- Shows the operator how far a grinder's roller is lowered for an offset notch. Offsets go up to 25 mm.
- The pointer is the round head of a screw, 10 mm in diameter, which moves up and down in a slot in the housing wall. It stands 1 mm out of the wall's outer face.
- Datum: the pointer's centre with the roller centred. From there it travels 2 mm up and 30 mm down.
- The slot is 14 mm wide. The scale is glued to the flat, painted wall beside it, 2.5 mm from the slot's edge.
- It carries no load, but is wiped often and lives among steel grit and sparks, so the marks must not rub off.
- 400 per year.

Printed marks would soon be scoured away by grit, so the lines are cut 0.3 mm deep. A laser does that and cuts the outline of the 1 mm aluminium sheet in the same set-up, with no tool to pay for at 400 a year. Bare aluminium doesn't rust, and tumbling takes off the sharp edges.

The sheet is 1 mm thick because the pointer stands 1 mm out of the wall. Both faces are then level, and the reading doesn't shift with the eye's height.

There are 21 lines, 2 mm apart. The top one is the centred position, and the pointer's lowest place, 30 mm down, falls on the sixteenth. Every fifth step, 10 mm, has a line 8.5 mm long; the others are 4.5 mm, so the eye can count without figures. All start 1 mm from the edge that faces the pointer.

The plate is 15 x 48 mm. It runs 4 mm past the end lines, so the pointer still has plate beside it at 2 mm above centre.

The part in FreeCAD (millimetres):

```python
"""Scale. The origin is the middle of the plate's back, 20 below the brief's datum and 17 beside it; x points away from the pointer, y down and z out of the wall."""

import FreeCAD as App
import Part
from FreeCAD import Vector

SCALE_W = 15
SCALE_H = 48
SCALE_T = 1
SCALE_TICKS = [((1 - SCALE_W / 2, 2 if k % 5 == 0 else -2), 2 * k) for k in range(-10, 11)]  # ends, height
TICK_DEPTH = 0.3


def span(ends):
    return ends[1] - ends[0]


def about(width):
    return -width / 2, width / 2


def block(x, y, z):
    return Part.makeBox(span(x), span(y), span(z), Vector(x[0], y[0], z[0]))


scale_plate = block(about(SCALE_W), about(SCALE_H), (0, SCALE_T))
ticks = [block(ends, (y - 0.15, y + 0.15), (SCALE_T - TICK_DEPTH, SCALE_T)) for ends, y in SCALE_TICKS]
scale_plate = scale_plate.cut(ticks)

result = scale_plate
Part.show(result)
```
